A padlocked door handle must also hold the cabinet door. Positions are from the handle's axis (right, up) and forward from the back of its base.
- A 6 mm square shaft carries a cross pin, 2.5 x 12 mm, level in OFF, 6 forward. The shaft also turns while the part is at rest.
- The door carries a plate, front face 0.5 forward, with an 8.8 mm round hole for the shaft and, across it, a level slot 13.4 x 3.3 mm that lets the pin through.
- When the padlock is set, a push pin at 20 below moves back 3.4 mm. Its head is 6.5 mm across with a 45° cone whose end, 4.1 mm across, is 5.5 forward at rest. The part must then block the slot behind the cross pin.
- Guides stand 10.45 mm to either side.
- Two return springs, 4 mm outside and 11 long, bear on fixed seats 7 mm left and right, 13 below and 4.2 forward.
- The pin's housing ends 7.5 forward.
- The door is tugged with 200 N. 30,000 a year.

The push comes from the front and the latch has to move upward, so it carries a 45° ramp: 3.4 mm of push gives 3.4 mm of lift. Plate, ramp and spring pockets come out of one two-plate die in zinc.

The plate is 20.6 mm wide, to slide between the guides, and 1.5 mm thick. Its upper end is a fork with a 9.2 mm gap, because the turning shaft measures 8.5 mm across corners. At rest the tips lie 1.9 mm below the axis, just under the slot. Lifted, they reach 1.5 mm above it and cover the last 1.4 mm of the cross pin at each end.

A tug presses the fork back onto the door's plate, so each arm only bends over half the slot: 100 N x 1.65 mm on a section 5.7 x 1.5 mm, about 77 MPa.

Two U-shaped pockets hold the springs, which push the latch down again when the padlock is off. The ramp is greased.

The model, in OpenSCAD:

```openscad
// Door latch. With the padlock flap up, its fork shuts the keyhole behind the cross pin and holds the door.

$fn = 96;

PLUNGER_Y = -20;
PUSH_Z = 7.5;
LATCH_Z = 0.6;
LATCH_T = 1.5;
LATCH_W = 20.6;
LATCH_SPRING = [7, -13, 4.2];
LOCK_SPRING_L = 11;
eps = 0.01;

x = LATCH_SPRING.x;
y = LATCH_SPRING.y;
z = LATCH_SPRING.z;
w = LATCH_W / 2;
top = LATCH_Z + LATCH_T;
seat = y - LOCK_SPRING_L;
ramp = PLUNGER_Y + 4.05 - PUSH_Z;

// A whole outline from the corners of its right half.
function mirrored(corners) = concat(
    corners,
    [for (i = [len(corners) - 1 : -1 : 0]) [-corners[i][0], corners[i][1], corners[i][2]]]
);

// Unit normal to the left of the edge from a to b.
function normal(a, b) =
    let (d = [b[0] - a[0], b[1] - a[1]])
    [-d[1], d[0]] / norm(d);

// Points of a counterclockwise outline from corners [x, y, radius], with its walls moved in by inset.
function outline(corners, inset = 0) =
    let (n = len(corners), steps = ceil($fn / 4))
    [for (i = [0 : n - 1])
        let (
            c = corners[i],
            p = [c[0], c[1]],
            n0 = normal(corners[(i + n - 1) % n], c),
            n1 = normal(c, corners[(i + 1) % n]),
            miter = (n0 + n1) / (1 + n0 * n1),
            start = atan2(n0[1], n0[0]),
            turn = atan2(cross(n0, n1), n0 * n1),
            r = sign(turn) * c[2]
        )
        each (r == 0
            ? [p + inset * miter]
            : [for (k = [0 : steps])
                let (a = start + turn * k / steps)
                p + r * miter - (r - inset) * [cos(a), sin(a)]])
    ];

// A pad from z0 that narrows toward z1 by its draft.
module pad(corners, z0, z1, taper) {
    low = min(z0, z1);
    high = max(z0, z1);
    bottom = outline(corners, abs(low - z0) * tan(taper));
    lid = outline(corners, abs(high - z0) * tan(taper));
    n = len(bottom);
    polyhedron(
        points = concat(
            [for (p = bottom) [p[0], p[1], low]],
            [for (p = lid) [p[0], p[1], high]]
        ),
        faces = concat(
            [[for (i = [0 : n - 1]) i]],
            [[for (i = [n - 1 : -1 : 0]) n + i]],
            [for (i = [0 : n - 1]) [i, n + i, n + (i + 1) % n]],
            [for (i = [0 : n - 1]) [i, n + (i + 1) % n, (i + 1) % n]]
        ),
        convexity = 4
    );
}

// The ramp in the middle, with drafted sides.
module ridge() {
    z1 = 8;
    half = 2 - (z1 - top) * tan(2);
    intersection() {
        rotate([90, 0, 90])
            linear_extrude(height = 6, center = true)
                polygon([
                    [ramp + top, top - eps], [-14.8, top - eps], [-14.8, top],
                    [-15, 7], [ramp + 7, 7], [ramp + top, top]
                ]);
        translate([0, -10, 0])
            rotate([90, 0, 0])
                linear_extrude(height = 15)
                    polygon([
                        [-2, top - 1], [2, top - 1], [2, top],
                        [half, z1], [-half, z1], [-2, top]
                    ]);
    }
}

module latch() {
    union() {
        pad(mirrored([[w, seat - 1.3, 0.5], [w, -1.9, 1], [4.6, -1.9, 0.5], [4.6, -8, 2]]), top, LATCH_Z, taper = 2);
        ridge();
        for (side = [-x, x])
            translate([side, 0, 0])
                pad(mirrored([[3.25, seat - 1.2, 0.5], [3.25, y - 0.5, 0], [2.15, y - 0.5, 0], [2.15, seat + 0.04, 0]]),
                    top - eps, z + 1.2, taper = 1);
    }
}

latch();
```
